A small ring is wanted between a belt pulley and each of its bearings, so that the pulley cannot creep along its shaft. Two pulleys, two sides each: 1,600 a year.

The gap, from the pulley's end face to the bearing, is 2.9 mm. The shaft there is 27.05 mm across. The pulley's end face is flat from 28 to 39 mm diameter. The bearing's inner ring, which turns with the shaft, is 28.8 mm across at its face; seal and outer ring begin just outside that and stand still, so nothing turning may touch them. Side forces are small, only what the belt's tracking gives. Speed 300 rpm, dry and indoors.

The ring has to be broad at one end and narrow at the other. Against the pulley it is 32 mm across, which gives a 2 mm wide band of contact outside the bore's bevel. Over the last 1 mm it tapers to a nose of 28.6 mm, just inside the bearing's 28.8 mm inner ring, so it presses on the part that turns with it and slopes away from the seal.

The bore is 27.2 mm: it slides over the 27.05 mm shaft by hand, and leaves the nose a 0.7 mm wall, enough for the small side force. The length equals the gap, 2.9 mm.

It is turned and parted off in 6061 and tumbled to take off the burrs. It has no coating.

CAD program (CadQuery, mm):

```python
"""Spacer. Its nose touches the bearing's inner ring only."""

import cadquery as cq

PULLEY_L = 26.2
BEARING_X = 16
SPACER_D, SPACER_BORE, SPACER_NOSE, SPACER_TAPER, SPACER_L = 32, 27.2, 28.6, 1, BEARING_X - PULLEY_L / 2

bore = SPACER_BORE / 2
spacer = (
    cq.Workplane("XZ")
    .polyline([
        (bore, 0),
        (SPACER_D / 2, 0),
        (SPACER_D / 2, SPACER_L - SPACER_TAPER),
        (SPACER_NOSE / 2, SPACER_L),
        (bore, SPACER_L),
    ])
    .close()
    .revolve(360, (0, 0, 0), (0, 1, 0))
)

result = spacer
```
